Soft gun cases rub against a metal cradle in a shaking vehicle, and this part lies between them.
- The cradle is a U of strip, 38 mm high, with an inside radius of 55 mm. From the centre of the curve its straight legs run forward 66 mm on the inner side and 56 mm on the outer.
- On the inner leg, two nuts stand 2 mm proud and their screw tips 4 mm. The case must not feel them.
- A vinyl cap is pushed over the end of the outer leg. It leaves 8.7 mm beside the metal for this part's end.
- Cases up to 75 mm thick must slide in freely.
- It meets rain and mud, and must not soak up water.
- Need: 4,000 a year, cut without a mould.

Closed-cell foam keeps water out and comes as adhesive-backed sheet, so the cushion is a plain strip cut on a steel rule and stuck in by hand.

Thickness is a balance between the screws and the case. At 10 mm, 6 mm of foam still lie over the screw tips, and the opening is 110 − 20 = 90 mm, which leaves 15 mm to spare round the thickest case.

The strip is 38 mm high, like the cradle, and about 277 mm long at mid-thickness. Its glued face must cover 16 mm more than that, so it is stretched about 10% as it goes round the curve.

It starts 2 mm behind the inner tip, and runs right to the end of the outer leg. There the cap squeezes it from 10 to 8.7 mm and so holds an end that a case would otherwise peel up. The inner end reaches 8 mm further forward and meets the case too, but only glue holds it. Wipe the metal there with alcohol and press that end down hard; it is still the likelier one to peel.

CAD program (CadQuery, mm):

```python
"""Cushion. Its outer end is squeezed under the vinyl cap, but drawn at full thickness."""

import cadquery as cq

SHEET = 4  # thickness of the cradle's strip
CROSS_TIP = -23
CRADLE_H = 38
CRADLE_R = 59
CRADLE_Y = 43
INNER_LEG, OUTER_LEG = CRADLE_Y - CROSS_TIP, 56
FOAM, FOAM_BACK = 10, 2  # the cushion starts FOAM_BACK behind the inner tip


def u_band(radius, thickness, inner_leg, outer_leg):
    """The plan of a U that opens to -y; radius is its outside."""
    inside = radius - thickness
    return (
        cq.Workplane("XY")
        .moveTo(-radius, -inner_leg)
        .lineTo(-radius, 0)
        .threePointArc((0, radius), (radius, 0))
        .lineTo(radius, -outer_leg)
        .lineTo(inside, -outer_leg)
        .lineTo(inside, 0)
        .threePointArc((0, inside), (-inside, 0))
        .lineTo(-inside, -inner_leg)
        .close()
    )


cushion = u_band(CRADLE_R - SHEET, FOAM, INNER_LEG - FOAM_BACK, OUTER_LEG).extrude(CRADLE_H / 2, both=True)

result = cushion
```
